- One of a pair that holds the lower eye of a spring and damper unit.
- Datum: the rear face of an upright steel bar, 28 mm high and 8 mm thick, which carries the pair.
- The pin's axis is level and parallel to that face, 16.4 mm behind it and 13 mm below the bar's top edge.
- The pin is an 8 mm shoulder screw with a shoulder 25 mm long that spans the pair. The damper's eye with its bushes is 14.7 mm wide.
- The spring's seat, 42 mm across, begins 17 mm above the pin's axis.
- Load: up to 2.3 kN, downward, shared by the two.
- The damper tilts a few degrees in use; site mud reaches it.
- 200 a year.

Half of 2.3 kN, 1.15 kN, acts in the plane of the lug, so a flat plate on edge is enough. I cut it from 5 mm S235. Two of them leave 15 mm inside the 25 mm shoulder, which gives the 14.7 mm eye its play.

The lug is 24 mm high with a round end. That fits on the 28 mm bar with room for the weld, stays under the spring's seat, and leaves 8 mm of metal round the eye. At the weld the stress is 1,150 × 16.4 / 480 = 39 MPa; the pin presses with 1,150 / (8 × 5) = 29 MPa.

The eye is reamed to 8 mm only after both lugs are welded on, so that one straight pin passes through the pair.

The part in FreeCAD (millimetres):

```python
"""Foot lug.

The eye's axis is x = y = 0. The root, at x = -16.4, is welded to the bar's rear face; x runs rearward and y up.
"""

import math
import FreeCAD as App
import Part
from FreeCAD import Vector

PLATE = 5  # lugs and brackets
TUBE = 30
TUBE_R = 3
SWIVEL_X = 265
SWIVEL_Y = 223
BEAM_SKEW = 15
LEG_X = 35
BEAM_RUN = SWIVEL_X - LEG_X - TUBE / 2
LEG_Y = SWIVEL_Y + BEAM_RUN * math.tan(math.radians(BEAM_SKEW))
LEG_REAR = LEG_Y + TUBE / 2
FOOT_T = 8
STRUT_Y = 320
EYE_PIN = 8
reach = STRUT_Y - LEG_REAR - FOOT_T
w = TUBE - 2 * TUBE_R
hole = EYE_PIN
t = PLATE

top = Vector(0, w / 2, 0)
root_top = Vector(-reach, w / 2, 0)
root_bottom = Vector(-reach, -w / 2, 0)
bottom = Vector(0, -w / 2, 0)

outline = Part.Wire([
    Part.LineSegment(top, root_top).toShape(),
    Part.LineSegment(root_top, root_bottom).toShape(),
    Part.LineSegment(root_bottom, bottom).toShape(),
    Part.Arc(bottom, Vector(w / 2, 0, 0), top).toShape(),
])
piece = Part.Face(outline).extrude(Vector(0, 0, t))
piece = piece.cut(Part.makeCylinder(hole / 2, t + 2, Vector(0, 0, -1)))

result = piece
Part.show(result)
```
